- Carries a drone's electronics, and houses its landing airbag below them.
- Datum: y aft from the nose tip, z up from the nose's lowest point, x from the middle.
- Bonded between frames at y 186 and 362.
- Power board: M2.5 at x ±44, y 200 and 256. Servo board: M2.5 at x ±35, y 266 and 296. Undersides at z 68.
- Autopilot mounts: M3 at x ±46, y 267 and 301, z 90.
- Folded airbag: 70 x 68 mm in plan, centred at y 250, from the belly (about z 10) up to z 60. It leaves downward.
- Blower: 40 x 40 x 15 mm, centred at y 305, base at z 45.4, blowing forward into the bag; two M2.5 at ±16.5 mm on a diagonal.
- Two holding magnets, 15 x 15 mm, at y 206 and 294, 20 N each, 6 mm above the belly's outside.
- 0.5 kg of equipment at 86 m/s² (43 N). -30 to 40 °C.
- 200 a year.

One moulding can replace a deck, a bag box, a blower mount and twelve posts. That repays a simple tool at 200 a year, provided it needs no slides. So every wall has 0.7° of draft, and the blower's pocket meets the bag's well where the two mould halves shut on each other. PC-ABS stays tough in frost.

The deck is 112 mm wide and 1.6 mm thick. A 7 mm skirt round its edge stiffens it and gives the frames a face to glue to. The well's walls start from 1 mm at the belly, since they only guide a folded bag; the draft on both faces thickens them to 2.3 mm at the deck.

Eight posts hold the boards 6 mm above the deck, and four posts of 28 mm carry the autopilot above the servo board. All take heat-set inserts, because the boards come out for service and screws cut straight into plastic would wear.

The magnets sit in round sockets from below. A 5 mm hole beside the well passes their lead.

CAD program (build123d, mm):

```python
"""Equipment deck. Between the first two frames: boards and radios above, the airbag's well below, and a pocket for its blower."""

import math
from functools import cache
from build123d import *

DRAFT = 0.7  # degrees, on the moulded pieces
POD = [(151.5, 76, 0, 152, 2), (200, 75, 4, 155, 2.05), (260, 73, 11, 160, 2.15), (370, 71, 22, 166, 2.25), (480, 69, 31, 166, 2.25), (600, 64, 41, 161, 2.25),
       (680, 56, 51, 155, 2.2), (740, 46, 61, 149, 2.1), (800, 32, 77, 141, 2), (846, 25, 87, 137, 2), (916, 25, 87, 137, 2)]
POD_FRONT, POD_END = POD[0][0], POD[-1][0]
WALL = 1.4
FRAME_T = 3
NOSE_FRAME = 183
MAIN_FRAME = 362
DECK_Z, DECK_T, DECK_W, DECK_SKIRT, BAG_WALL = 62, 1.6, 112, 7, 1
BAG_W = 74
BAG_Y = (214, 286)
MAGNET_Y = (206, 294)
MAGNET_D = 15
MAGNET_H = 15
BLOWER_Y, BLOWER_SIDE, BLOWER_H, BLOWER_HOLES = 305.2, 40, 15, 16.5
BOARD_Z = DECK_Z + 6
POWER_BOARD, SERVO_BOARD, BOARD_INSET = (228, 96, 64), (281, 78, 38), 4  # middle y, and size
PILOT_Y = 284
PILOT_POSTS = (92, 34)
PILOT_Z = 90
INSERT_SEAT = 5.5
X = Vector(1, 0, 0)
CUT, CLIP = Mode.SUBTRACT, Mode.INTERSECT
SIDES = (1, -1)


def tan(degrees):
    return math.tan(math.radians(degrees))


def rod(d, z0, z1, mode=Mode.ADD):
    with Locations((0, 0, (z0 + z1) / 2)):
        Cylinder(d / 2, abs(z1 - z0), mode=mode)


def bore(d, z0, z1):
    rod(d, z0, z1, CUT)


def turned(*corners, mode=Mode.ADD):
    """A round feature about z, from its (radius, z) corners."""
    outline = Wire.make_polygon([(r, 0, z) for r, z in corners])
    add(Solid.revolve(Face(outline), 360, Axis.Z), mode=mode)


def tapered(plan, z0, z1, at=Location(), draft=DRAFT):
    """A solid that has this outline at z0 and narrows toward z1 by a mould's draft; a negative draft widens it."""
    start = plan.outer_wire()
    end = start.offset_2d(-abs(z1 - z0) * tan(draft), kind=Kind.INTERSECTION)
    return at * Solid.make_loft([Pos(0, 0, z0) * start, Pos(0, 0, z1) * end], ruled=True)


def post(d, z0, z1, mode=Mode.ADD):
    """A moulded boss or a core pin about z, of that diameter at its free end z0."""
    turned((0, z0), (d / 2, z0), (d / 2 + abs(z1 - z0) * tan(DRAFT), z1), (0, z1), mode=mode)


def rounded(corners, r):
    face = Face(Wire.make_polygon([(x, y, 0) for x, y in corners]))
    face = face if face.normal_at().Z > 0 else -face
    return face.fillet_2d(r, face.vertices()) if r else face


def oblong(x, y, w, h, r, grow=0):
    return rounded([(x + i * (w / 2 + grow), y + j * (h / 2 + grow)) for i, j in ((-1, -1), (1, -1), (1, 1), (-1, 1))], r)


def grid(w, h, x=0, y=0):
    return [(x + i * w / 2, y + j * h / 2) for i in SIDES for j in SIDES]


def pod_row(y):
    """Half width, belly, back and fullness at y, on curves through the rows that never overshoot them."""
    rates = [[(q - p) / (b[0] - a[0]) for p, q in zip(a, b)] for a, b in zip(POD, POD[1:])]
    slopes = [rates[0], *([2 * p * q / (p + q) if p * q > 0 else 0 for p, q in zip(a, b)] for a, b in zip(rates, rates[1:])), rates[-1]]
    k = min(max(sum(row[0] <= y for row in POD) - 1, 0), len(POD) - 2)
    step = POD[k + 1][0] - POD[k][0]
    t = (y - POD[k][0]) / step
    return [(1 + 2 * t) * (1 - t) ** 2 * a + t * (1 - t) ** 2 * step * p + t * t * (3 - 2 * t) * b + t * t * (t - 1) * step * q for a, b, p, q in zip(POD[k], POD[k + 1], slopes[k], slopes[k + 1])][1:]


def pod_size(y, inset=0):
    here, ahead, behind = pod_row(y), pod_row(y - 1), pod_row(y + 1)
    return [v + sign * inset * math.hypot(1, (b - a) / 2) for v, a, b, sign in zip(here, ahead, behind, (-1, 1, -1, 0))]


def pod_arc(y, inset, side):
    """Half of the section, from the back round one side to the belly."""
    half, belly, back, n = pod_size(y, inset)
    points = []
    for k in range(13):
        s, c = math.sin(k * math.pi / 12), math.cos(k * math.pi / 12)
        r = (abs(s) ** n + abs(c) ** n) ** (-1 / n)
        points.append(Vector(side * half * r * s, y, (belly + back) / 2 + (back - belly) / 2 * r * c))
    return Edge.make_spline(points, [side * half * math.pi / 12 * X, -side * half * math.pi / 12 * X], parameters=list(range(13)), scale=False)


def pod_section(y, inset, whole=True):
    arc = pod_arc(y, inset, 1)
    if whole:
        return Wire([arc, pod_arc(y, inset, -1)])
    corners = [arc @ 0, arc @ 0 - 3 * X, arc @ 1 - 3 * X, arc @ 1]
    return Wire([arc, *map(Edge.make_line, corners, corners[1:])])


@cache
def pod_body(inset, y0=POD_FRONT, y1=POD_END, whole=True):
    """The pod's solid, inset under its surface; or its left half, which reaches a little past the middle."""
    count = max(round((y1 - y0) / 22), 3)
    stations = [y0 + (y1 - y0) * k / count for k in range(count + 1)]
    if y1 >= POD_END:
        stations += [(a + b) / 2 for a, b in zip(stations, stations[1:]) if a > POD[-3][0] - 20]  # closer where the cone runs into the tail tube
    return Solid.make_loft([pod_section(y, inset, whole) for y in sorted(stations)])


MAGNET_SEATS = [Pos(0, y, pod_row(y)[1] + 6) for y in MAGNET_Y]


def board_posts(board):
    y, w, long = board
    return [Pos(a, b, BOARD_Z) for a, b in grid(w - 2 * BOARD_INSET, long - 2 * BOARD_INSET, 0, y)]


BOARD_POSTS = board_posts(POWER_BOARD) + board_posts(SERVO_BOARD)
TRAY_POSTS = [Pos(x, y, PILOT_Z) for x, y in grid(*PILOT_POSTS, 0, PILOT_Y)]
BLOWER = Pos(0, BLOWER_Y, DECK_Z - DECK_T - BLOWER_H)
BLOWER_SCREWS = [BLOWER * Pos(x, x) for x in (-BLOWER_HOLES, BLOWER_HOLES)]
MAGNET_LEAD = (-50, 222)


def bag_plan(grow=0):
    return oblong(0, sum(BAG_Y) / 2, BAG_W, BAG_Y[1] - BAG_Y[0], 8 + grow, grow)


def bag_room():
    return tapered(bag_plan(-BAG_WALL), pod_row(BAG_Y[0])[1], DECK_Z - DECK_T)


def deck_pockets():
    """What is sunk into the deck from above: the blower's pocket, which opens into the airbag's well, its two inserts' holes, and the hollows over the magnets."""
    with BuildPart() as pockets:
        add(tapered(oblong(0, -0.5, BLOWER_SIDE + 0.4, BLOWER_SIDE + 1.4, 2), 0, BLOWER_H + DECK_T + 1, BLOWER, -DRAFT))
        for seat in MAGNET_SEATS:
            add(tapered(oblong(0, seat.position.Y, MAGNET_D - 1, MAGNET_D - 1, 3), seat.position.Z + MAGNET_H + DECK_T, DECK_Z + 1, draft=-DRAFT))
        with Locations(*BLOWER_SCREWS):
            rod(3.5, 1, -5.5)
    return pockets.part


front, rear, under = NOSE_FRAME + FRAME_T, MAIN_FRAME, DECK_Z - DECK_T
plan = lambda inset: oblong(0, (front + rear) / 2, DECK_W, rear - front, 3 - inset, -inset)
with BuildPart() as deck:
    add(tapered(bag_plan(), pod_row(BAG_Y[0])[1], under, draft=-DRAFT))
    add(pod_body(WALL + 0.6, BAG_Y[0] - 10, BAG_Y[1] + 10), mode=CLIP)
    add(tapered(plan(0), DECK_Z, under - DECK_SKIRT).cut(tapered(plan(1.4), under - DECK_SKIRT, under)))
    add(tapered(oblong(0, 0, BLOWER_SIDE, BLOWER_SIDE, 3, DECK_T), -DECK_T, BLOWER_H + 0.5, BLOWER, -DRAFT))
    for seat in MAGNET_SEATS:
        add(tapered(oblong(0, seat.position.Y, MAGNET_D + 2.6, MAGNET_D + 2.6, 4), seat.position.Z + 7, under + 0.5, draft=-DRAFT))
    with Locations(*BLOWER_SCREWS):
        post(6.5, -7, -1)
    add(bag_room(), mode=CUT)
    add(deck_pockets(), mode=CUT)
    with Locations(*MAGNET_SEATS):
        post(MAGNET_D + 0.1, MAGNET_H, 0, CUT)
    with Locations(*BOARD_POSTS):
        post(7, 0, DECK_Z - BOARD_Z)
        bore(3.5, 0, -INSERT_SEAT)
    with Locations(*TRAY_POSTS):
        post(8, 0, DECK_Z - PILOT_Z)
        bore(4, 0, -INSERT_SEAT)
        post(4.8, -INSERT_SEAT, under - PILOT_Z, CUT)
    with Locations((*MAGNET_LEAD, under)):
        bore(5, -1, 3)  # the magnets' lead

result = deck.part
```
